Rain must not get down the stem of a 10 kV bushing, nor oil up it. A rubber ring at the top of the porcelain seals the gap; design the part that presses on it. There are 1,200 a year.

The datum is the plane of the squeezed ring's upper face:

- Ring: 12 mm bore, 30 mm outside, 5 mm thick when free and 4 mm when squeezed. It lies in a recess 36 mm across.
- Porcelain: the rim round the recess ends 1 mm below the datum and is 56 mm across. It must not be touched.
- Stem: 12 mm brass rod, threaded, ending 50 mm above the datum. Over your part it takes a 10.8 mm nut, a 5 mm conductor, a 3 mm washer and another 10.8 mm nut.

The nut, 18 mm across flats, presses the part down. The part is live at 10 kV and stands outdoors under a hood that is open at its foot, at -45 to +40 °C.

The stack on the stem takes 29.6 of its 50 mm, so the cap may be 20 mm high at most. At 16 mm it leaves 4.4 mm of thread above the last nut.

Its underside is a plain flat face, finished in a second turning step because it seals. The diameter is 45 mm: the cap covers the 36 mm recess all round, so the whole ring is pressed evenly and water can't drip straight in. It is still narrower than the porcelain's rim and stays 1 mm above it.

The bore is 12.5 mm. With only 0.25 mm round the stem, the rubber can hardly squeeze up along it. The upper edge has an 8 mm radius, which leaves a flat of 29 mm for the nut and no sharp edge on a live part.

I turn it from brass C360 bar. It cuts fast, doesn't rust, and is the same metal as the stem, so damp causes little corrosion between them.

The part in FreeCAD (millimetres):

```python
"""Bushing cap."""

import FreeCAD as App
import Part
from FreeCAD import Vector

CHAMFER = 0.5
STEM_D = 12
STEM_HOLE = STEM_D + 0.5
CAP_D = 45
CAP_H = 16


def rounded_rim(shape, z, radius):
    rim = [e for e in shape.Edges if abs(e.CenterOfMass.z - z) < 1e-4]
    return shape.makeFillet(radius, rim)


def chamfered_hole(shape, diameter, start, end):
    r = diameter / 2
    shape = shape.cut(Part.makeCylinder(r, end - start, Vector(0, 0, start)))
    rims = [
        e for e in shape.Edges
        if isinstance(e.Curve, Part.Circle) and abs(e.Curve.Radius - r) < 1e-4
    ]
    return shape.makeChamfer(CHAMFER, rims)


def make_bushing_cap():
    cap = Part.makeCylinder(CAP_D / 2, CAP_H)
    cap = rounded_rim(cap, 0, 1.5)
    cap = rounded_rim(cap, CAP_H, 8)
    return chamfered_hole(cap, STEM_HOLE, 0, CAP_H)


result = make_bushing_cap()
Part.show(result)
```
